This box sits behind a welding robot's base. Cables enter from a duct in front, and a plate with the connectors closes the rear. Heights count from the floor, sides from the centre line, seen from behind.

- Duct face: four M8 threads on 194 × 76 mm, centre 64 up.
- Cable entry frame, 147 × 42 mm, on the inside of the front wall: opening 112 × 36, four M4 screws on 130 × 32, centre 46 left and 64 up.
- Connector plate: 280 × 158 mm, centre 89 up, four M5 screws on 262 × 140.
- Circuit board, 70 × 40 mm: four M3 screws on 62 × 32, centre 40 right and 132 up, at least 5 mm off the wall.
- Earth lug: M5, 52 right and 70 up.
- Clear depth of 65 mm or more for a battery drawer and loops of cores.
- Only hand forces; spatter and dust, IP54.
- 400 a year.

The box needs two flat sealing faces, posts inside and thick corners for threads. One A356 sand casting gives all of these; a folded box would need them welded in.

It is 82 mm deep, with an 8 mm front wall that leaves 74 mm clear. Eight millimetres also gives the entry frame's M4 screws their 6 mm of thread. The side walls are 5 mm at the rim and thicken slightly inward, because the core has more draft than the outside.

Blocks in the four corners take the plate's M5 threads. Four posts, 9 mm thick at the foot, hold the board 8 mm off the wall, and a 14 mm post gives the earth lug bare machined metal. The cable opening is cast with 3° of draft. Front and rear are milled from 3 mm of stock, so both joints seal flat.

The part in CadQuery (millimetres):

```python
"""Connector box."""

import math
import cadquery as cq

DRAFT = 1.2
STOCK = 3
PITCH = {3: 0.5, 5: 0.8}
FOOT_RELIEF = 6
DUCT_END = 215
DUCT_WIDE = 230
DUCT_TOP = 122
BOX_END, BOX_WIDE, BOX_LOW, BOX_TOP, BOX_WALL, BOX_CORNER = 297, 280, 10, 168, 5, 10
BOX_FLOOR, BOX_WINDOW, BOND = DUCT_END + 8, (112, 36), (52, 70)
BOX_Z, DUCT_Z = (BOX_LOW + BOX_TOP) / 2, (FOOT_RELIEF + DUCT_TOP) / 2
BOX_HIGH = BOX_TOP - BOX_LOW
ENTRY_AT = (-46, DUCT_Z)
ENTRY_HOLES = (130, 32)
BOARD_AT, BOARD_HOLES, BOARD_X = (40, 132), (62, 32), BOX_FLOOR + 8


def corners(wide, high, centre=(0, 0)):
    return [(centre[0] + a * wide / 2, centre[1] + b * high / 2) for a, b in ((-1, -1), (1, -1), (1, 1), (-1, 1))]


def rounded(wide, high, radius):
    return cq.Sketch().rect(wide, high).vertices().fillet(radius)


def facing_duct(x, y, z):
    """A workplane across the x axis that looks towards the duct."""
    return cq.Workplane(cq.Plane(origin=(x, y, z), xDir=(0, 1, 0), normal=(-1, 0, 0)))


def tapped(size, deep):
    """A blind tapped hole with its drill point, from the origin along -x."""
    d = round(size - PITCH[size] + 0.01, 1)
    depth = deep + 3 * PITCH[size]
    return (
        cq.Workplane("XY")
        .polyline([(0, 0), (0, size / 2), (-deep, size / 2), (-deep, d / 2), (-depth, d / 2), (-depth - 0.3 * d, 0)])
        .close()
        .revolve(360, (0, 0, 0), (1, 0, 0))
    )


BOX_SCREWS = corners(DUCT_WIDE - 36, 76, (0, DUCT_Z))
PANEL_SCREWS = corners(BOX_WIDE - 18, BOX_HIGH - 18, (0, BOX_Z))
ENTRY_SCREWS = corners(*ENTRY_HOLES, ENTRY_AT)
BOARD_SCREWS = corners(*BOARD_HOLES, BOARD_AT)
BOX_POSTS = [(9, p) for p in BOARD_SCREWS] + [(14, BOND)]  # for the board and the earth lug

# The drafted skin, machined at both ends
skin = (
    facing_duct(BOX_END + STOCK, 0, BOX_Z)
    .placeSketch(rounded(BOX_WIDE, BOX_HIGH, BOX_CORNER))
    .extrude(BOX_END - DUCT_END + 2 * STOCK, taper=DRAFT)
    .intersect(
        cq.Workplane("XY")
        .box(BOX_END - DUCT_END, BOX_WIDE + 20, BOX_HIGH + 20, centered=(False, True, True))
        .translate((DUCT_END, 0, BOX_Z))
    )
)

# The room inside; its corners are taken up by the panel's screw posts
room = (
    facing_duct(BOX_END + STOCK, 0, BOX_Z)
    .rect(BOX_WIDE - 2 * BOX_WALL, BOX_HIGH - 2 * BOX_WALL)
    .extrude(BOX_END + STOCK - BOX_FLOOR, taper=1.5 * DRAFT)
    .faces("<X")
    .edges()
    .fillet(3)
)
panel_post = (
    cq.Workplane("YZ", origin=(BOX_FLOOR - 1, 0, 0))
    .placeSketch(rounded(26, 26, 7))
    .extrude(BOX_END + STOCK - BOX_FLOOR + 2, taper=DRAFT)
)
for y, z in PANEL_SCREWS:
    room = room.cut(panel_post.translate((0, y + math.copysign(6, y), z + math.copysign(6, z - BOX_Z))))
for d, (y, z) in BOX_POSTS:
    high = BOARD_X - BOX_FLOOR + 1
    top = d / 2 - high * math.tan(math.radians(1.5 * DRAFT))
    post = cq.Solid.makeCone(d / 2, top, high, cq.Vector(BOX_FLOOR - 1, y, z), cq.Vector(1, 0, 0))
    room = room.cut(cq.Workplane(obj=post))

window = (
    facing_duct(BOX_FLOOR + 1, *ENTRY_AT)
    .placeSketch(rounded(*BOX_WINDOW, 6))
    .extrude(BOX_FLOOR + 1 - DUCT_END + STOCK, taper=3)
)

part = skin.cut(room).cut(window)

# Tapped holes from the rear
for x, points, size, deep in (
    (BOX_END, PANEL_SCREWS, 5, 13),
    (BOARD_X, BOARD_SCREWS, 3, 8),
    (BOARD_X, [BOND], 5, 11),
):
    hole = tapped(size, deep)
    for y, z in points:
        part = part.cut(hole.translate((x, y, z)))

# Holes through the front wall: clear for the box screws, tapped for the entry
for points, d in ((BOX_SCREWS, 9), (ENTRY_SCREWS, 4)):
    part = part.cut(
        cq.Workplane("YZ", origin=(DUCT_END - 1, 0, 0))
        .pushPoints(points)
        .circle(d / 2)
        .extrude(BOX_FLOOR - DUCT_END + 2)
    )

result = part
```
